Two Bowden cables run from a servo's arm on an aircraft's firewall to the carburettors. Their sheaths need a fixed end near the arm. One per aircraft, 20 a year.

Measured from the servo's axis and the firewall's face:

- The cables rise side by side, 43 and 57 mm beside the axis and 50.5 mm in front of the firewall.
- The arm's tip sweeps up to 40 mm above the axis.
- Each sheath ends in an M6 adjuster with a thin nut above and below its seat; the adjuster reaches 8 mm below the seat's underside.
- The sheaths press down with up to 130 N together at the servo's peak torque.
- The firewall is 3 mm aluminium.
- Engine vibration and heat.

The sheaths need a small shelf that stands out from the firewall. A folded angle of 5052-H32 gives it, cut by laser with all its holes and bent once.

The shelf's underside lies 58 mm above the servo's axis, so the adjusters end at 50 mm and keep 10 mm from the arm's tip. It reaches 60.5 mm out, 10 mm past the cables, and is 36 mm wide. Two 6.6 mm holes take the adjusters.

Thickness follows from the bend. Where it runs into the upright leg, 130 N at 49 mm over 36 x 3² / 6 = 54 mm³ gives 118 MPa. A 2 mm sheet would come to about 270 MPa, past its yield. The upright leg points up, away from the arm. Its two 4 mm rivets sit 28 mm above the shelf's underside, so the load presses the heel against the firewall and pulls only lightly on them.

CAD program (CadQuery, mm):

```python
"""Cable stop, drawn in its place in the aircraft: z is up, the firewall's face lies at x = -828 with the shelf toward -x, and the servo's axis at y = 110, z = 1120."""

import cadquery as cq

RIVET_HOLE = {4: 4.1, 5: 5.1}
CLEAR = {3: 3.4, 4: 4.5, 5: 5.5, 6: 6.6, 8: 9, 10: 11}
END_X, END_T = 825, 3  # the firewall's far face lies at x = -END_X; the firewall's thickness
WALL_X = END_X + END_T
ARM_SEAT = 46
ARM_T = 3
BOWDEN_X, BOWDEN_Y, BOWDEN_Z, BOWDEN_T = -WALL_X - ARM_SEAT - ARM_T - 1.5, (153, 167), 1178, 3
BOWDEN_RIVETS = [(y, BOWDEN_Z + 28) for y in BOWDEN_Y]  # y, z on the firewall's face


def make_cable_stop():
    """Holds the sheaths of the two throttle cables."""
    t, x, z, (y0, y1) = BOWDEN_T, -WALL_X, BOWDEN_Z, (BOWDEN_Y[0] - 11, BOWDEN_Y[1] + 11)
    stop = (
        cq.Workplane("XZ", origin=(0, y0, 0))
        .moveTo(x, z + 38)
        .lineTo(x, z + 2 * t)
        .tangentArcPoint((x - 2 * t, z), relative=False)
        .lineTo(BOWDEN_X - 10, z)
        .lineTo(BOWDEN_X - 10, z + t)
        .lineTo(x - 2 * t, z + t)
        .tangentArcPoint((x - t, z + 2 * t), relative=False)
        .lineTo(x - t, z + 38)
        .close()
        .extrude(-(y1 - y0))
        .edges("|X and >Z")
        .fillet(5)
    )
    cable_holes = (
        cq.Workplane("XY", origin=(0, 0, z))
        .pushPoints([(BOWDEN_X, y) for y in BOWDEN_Y])
        .circle(CLEAR[6] / 2)
        .extrude(12, both=True)
    )
    rivet_holes = (
        cq.Workplane("YZ", origin=(x, 0, 0))
        .pushPoints(BOWDEN_RIVETS)
        .circle(RIVET_HOLE[4] / 2)
        .extrude(12, both=True)
    )
    return stop.cut(cable_holes).cut(rivet_holes)


result = make_cable_stop()
```
